- Joins two neighbouring fixed contacts and slides along the row to the next pair. Carries 200 A.
- Datum: the axis of the 10 mm pillar on which it floats.
- Contact heads: crests of 14 mm radius, 36 mm apart, 18 to each side of the axis. They start 8 mm in front of it and run forward. The flank of the next head is 43.9 mm from the axis, and 10 mm must stay free to it.
- Behind the axis, a support pad level with the crests, 8 wide, from 16 to 20 mm. A bar face stands at 20 mm.
- A spring of 22 mm outside diameter presses with 280 N around the pillar.
- Between positions the bridge rests on one head and its ends tip by about 1 mm.
- Under oil at 110 °C. 1,800 a year.

Low contact resistance and sliding wear decide the material: copper, cut and milled flat, then silvered all over.

The plate is 56 mm long. Its ends stay 43.9 − 28 = 15.9 mm from the next head. Both ends are bevelled 2 mm deep at 30°, so an end that has tipped 1 mm rides up onto the next head instead of butting against it. Between the bevels 49 mm stays flat, 6.5 mm past each crest, which allows for position error.

The width of 34 mm is set off centre: 14.2 mm forward, to overlap the heads by 6.2 mm, and 19.8 mm back, to cover the pad and stand 0.2 mm off the bar when centred on the pillar. The hole lets the plate shift by (10.5 − 10) / 2 = 0.25 mm, so it can touch the bar. That does no harm: the bar travels with the plate and keeps it from turning on the pillar. Two heads and one pad give a three-point seat, and the 10.5 mm hole leaves the plate free to find it.

At 6 mm thick, the section beside the hole is 23.5 × 6 = 141 mm², or 1.4 A/mm².

The part in build123d (millimetres):

```python
"""Bridge. Contact face up."""

import math
from build123d import *

MID_Y = 30
MOVING_Y = 50
CARRIER_BACK = MOVING_Y - MID_Y
BRIDGE_L, BRIDGE_W, BRIDGE_T, BRIDGE_R, BRIDGE_HOLE = 56, 34, 6, 3, 10.5
BRIDGE_BACK, BRIDGE_BEVEL, BRIDGE_SLOPE = CARRIER_BACK - 0.2, 2, 30

with BuildPart() as bridge:
    with BuildSketch():
        with Locations((0, BRIDGE_BACK - BRIDGE_W / 2)):
            RectangleRounded(BRIDGE_L, BRIDGE_W, BRIDGE_R)
        Circle(BRIDGE_HOLE / 2, mode=Mode.SUBTRACT)
    extrude(amount=-BRIDGE_T)
    with BuildSketch(Plane.XZ):
        run = BRIDGE_BEVEL / math.tan(math.radians(BRIDGE_SLOPE))
        Polygon((BRIDGE_L / 2 - run, 0), (BRIDGE_L / 2, -BRIDGE_BEVEL), (BRIDGE_L / 2, 0), align=None)
        mirror(about=Plane.YZ)
    extrude(amount=BRIDGE_W, both=True, mode=Mode.SUBTRACT)

result = bridge.part
```
